Please design the head of a watch hand remover: the frame that joins the handle to two swinging links and guides the rod. Heights are from its lower mouth, on the tool's axis.

- A 3.9 mm tube slides through the lower part, with a 3.8 mm spring above it.
- Two links, 0.8 mm thick with 1.5 mm end radius, pivot on 1.2 mm rivets at height 10.0, 3.9 mm either side of the axis. They swing from 19 to 48 degrees off the axis, pointing down.
- At rest each link leans on a 5 mm cylinder round the axis, at height 4.6.
- A 5 mm rod end stands at 18.8. It must stop at 16.0, and can rise to 35.2, clear of the head, and come back.
- The ABS handle, 10.6 mm across, starts at 22.5. Its socket is 6.9 mm, straight from 3 to 6 mm deep, then narrows very slowly.

Loads stay under 20 N. Indoor use, 5,000 a year.

Nearly every interface is round and on one axis, so the head is turned from free-cutting brass bar in two chuckings, then milled and nickel plated.

The 4.0 mm bore guides the tube and clears the spring. It opens at height 16.0 into a 5.3 mm counterbore, whose floor stops the rod end. A chamfer widens the counterbore's mouth to 5.9 mm, to lead the rod back in.

The yoke is 12 mm across, with flats 5.4 mm apart. A 12 mm saw cuts a 0.9 mm slit in each side, which leaves two cheeks of 2.25 mm. Its floor is 2.3 mm from the axis: 0.1 mm clear of the link's end, but only 0.3 mm from the bore, the thinnest wall here. The rivet holes are 1.25 mm, drilled through both cheeks in line.

A straight-knurled spigot, 7.0 mm across and 8 mm long, presses into the 6.9 mm socket. Its last 1.5 mm is a 6.8 mm pilot that starts it square.

The model, in FreeCAD:

```python
"""Head, lying along X: X is the height above its lower mouth.

The linkage's points are measured from the closed jaw tips instead, HEAD_X below the mouth.
"""

from math import asin, atan2, cos, degrees, hypot, radians, sin, tan
import FreeCAD as App
import Part
from FreeCAD import Vector

SLIT = 0.9
RIVET_HOLE = 1.25
JAW_ANGLE = 27
JAW_ELBOW = Vector(18.6, 0.3, 0)
JAW_TIP = Vector(-7.3, -1.3, 0)
NOSE_R = 0.1
OPENING = 10
LINK_L = 28
SHORT_LEG = 8.2
SHORT_ARM = 2
HEAD_X, HEAD_L, HEAD_BORE, STOP_D, STOP_L = 38.8, 22.5, 4, 5, 8
YOKE_D, YOKE_L, YOKE_T, YOKE_EDGE_R, YOKE_PITCH = 12, 4.1, 5.4, 0.6, 7.8
WAIST_AT, WAIST_ROOT_D, WAIST_R = 14.6, 4.6, 1.1  # the flanks aim at the root, which is rounded
FERRULE_AT, FERRULE_D, FERRULE_EDGE_R = 15.8, 9.8, 0.2
YOKE_SAW_D, YOKE_FLOOR = 12, 2.3  # the sawn floor of each slit
SPIGOT_D, SPIGOT_L, PILOT_D, PILOT_L = 7, 8, 6.8, 1.5  # straight knurl behind a pilot, pressed into the handle
SPIGOT_BORE = 5.3  # for the 5 mm rod end, which its floor stops when the jaws are open
SPIGOT_END = HEAD_L + SPIGOT_L
BLOCK_X = 9.6
LUG_PITCH = 4.4
SEAT_END = 48
EDGE, MOUTH, LEAD_IN = 0.1, 0.2, 0.3  # chamfers


def turned(vector, angle):
    c, s = cos(radians(angle)), sin(radians(angle))
    return Vector(c * vector.x - s * vector.y, s * vector.x + c * vector.y, 0)


def polar(length, angle):
    return turned(Vector(length, 0, 0), angle)


def linkage(knuckle, jaw_angle):
    """One side's pivots (elbow, shoulder, lug) and the angles of its long and short link."""
    elbow = knuckle + turned(JAW_ELBOW, jaw_angle)
    long = degrees(asin((YOKE_PITCH / 2 - elbow.y) / LINK_L))
    short = degrees(atan2(SHORT_ARM, SHORT_LEG) - asin((knuckle.y - LUG_PITCH / 2) / hypot(SHORT_ARM, SHORT_LEG)))
    return elbow, elbow + polar(LINK_L, long), knuckle + turned(Vector(SHORT_LEG, -SHORT_ARM, 0), short), long, short


def pose(turn):
    """Joint values for a turn of the jaws: open about the elbows (negative), or lifting as the tips roll on each other."""
    angle, nose = JAW_ANGLE + turn, Vector(NOSE_R, NOSE_R, 0)
    knuckle = ELBOW - turned(JAW_ELBOW, angle) if turn < 0 else nose + turned(KNUCKLE - nose, turn)
    _, shoulder, lug, long, short = linkage(knuckle, angle)
    return {"rod": (lug - LUG).x - (shoulder - SHOULDER).x,
            "shoulder": long - LINK_ANGLE, "elbow": turn - long + LINK_ANGLE, "lug": short - SHORT_ANGLE}


KNUCKLE = turned(JAW_TIP, JAW_ANGLE) * -1
ELBOW, SHOULDER, LUG, LINK_ANGLE, SHORT_ANGLE = linkage(KNUCKLE, JAW_ANGLE)
ROD_X = BLOCK_X + SEAT_END
OPEN = pose(-OPENING)
SPIGOT_FLOOR = round(ROD_X + OPEN["rod"] - HEAD_X, 1)


def corner_arc(before, corner, after, radius):
    """Start, middle and end of the arc that rounds a corner."""
    a, b = (before - corner).normalize(), (after - corner).normalize()
    half = a.getAngle(b) / 2
    bisector = (a + b).normalize()
    length = radius / tan(half)
    return corner + a * length, corner + bisector * (radius / sin(half) - radius), corner + b * length


def head_profile():
    yoke = [(STOP_L, YOKE_D / 2), (STOP_L + YOKE_L, YOKE_D / 2)]
    waist, ferrule = (WAIST_AT, WAIST_ROOT_D / 2), (FERRULE_AT, FERRULE_D / 2)
    mouth = [(0, STOP_D / 2 - EDGE), (EDGE, STOP_D / 2)]
    rim = [(HEAD_L - EDGE, FERRULE_D / 2), (HEAD_L, FERRULE_D / 2 - EDGE)]
    pilot = SPIGOT_END - PILOT_L
    end = [(SPIGOT_END - EDGE, PILOT_D / 2), (SPIGOT_END, PILOT_D / 2 - EDGE)]
    spigot = [(HEAD_L, SPIGOT_D / 2), (pilot - LEAD_IN, SPIGOT_D / 2), (pilot, PILOT_D / 2), *end, (SPIGOT_END, 0)]
    profile = [(0, 0), *mouth, (STOP_L, STOP_D / 2), *yoke, waist, ferrule, *rim, *spigot, (0, 0)]
    rounds = {yoke[0]: YOKE_EDGE_R, yoke[1]: YOKE_EDGE_R, waist: WAIST_R, ferrule: FERRULE_EDGE_R}

    points = [Vector(x, y, 0) for x, y in profile]
    edges, last = [], points[0]
    for i in range(1, len(points) - 1):
        if profile[i] in rounds:
            start, middle, stop = corner_arc(points[i - 1], points[i], points[i + 1], rounds[profile[i]])
            edges.append(Part.LineSegment(last, start).toShape())
            edges.append(Part.Arc(start, middle, stop).toShape())
            last = stop
        else:
            edges.append(Part.LineSegment(last, points[i]).toShape())
            last = points[i]
    edges.append(Part.LineSegment(last, points[-1]).toShape())
    return Part.Face(Part.Wire(edges))


X_AXIS = Vector(1, 0, 0)

# the yoke's flats
flats = [
    Part.makeBox(WAIST_AT, YOKE_D, YOKE_D, Vector(0, -YOKE_D / 2, z))
    for z in (YOKE_T / 2, -YOKE_T / 2 - YOKE_D)
]

shoulder_x = SHOULDER.x - HEAD_X
slits = [
    Part.makeCylinder(YOKE_SAW_D / 2, SLIT, Vector(shoulder_x, side * (YOKE_FLOOR + YOKE_SAW_D / 2), -SLIT / 2))
    for side in (-1, 1)
]
rivet_holes = [
    Part.makeCylinder(RIVET_HOLE / 2, 2 * YOKE_T, Vector(shoulder_x, side * YOKE_PITCH / 2, -YOKE_T))
    for side in (-1, 1)
]

head = head_profile().revolve(Vector(0, 0, 0), X_AXIS, 360)
for tool in flats + slits + rivet_holes:
    head = head.cut(tool)

# the counterbore, whose chamfer leads the rod end back in after a lift
head = head.cut(Part.makeCylinder(SPIGOT_BORE / 2, SPIGOT_END - SPIGOT_FLOOR, Vector(SPIGOT_FLOOR, 0, 0), X_AXIS))
head = head.cut(
    Part.makeCone(SPIGOT_BORE / 2 + LEAD_IN, SPIGOT_BORE / 2, LEAD_IN, Vector(SPIGOT_END, 0, 0), -X_AXIS)
)

head = head.cut(Part.makeCylinder(HEAD_BORE / 2, SPIGOT_FLOOR, Vector(0, 0, 0), X_AXIS))
for x, direction in ((0, X_AXIS), (SPIGOT_FLOOR, -X_AXIS)):
    head = head.cut(Part.makeCone(HEAD_BORE / 2 + MOUTH, HEAD_BORE / 2, MOUTH, Vector(x, 0, 0), direction))

result = head.removeSplitter()
Part.show(result)
```
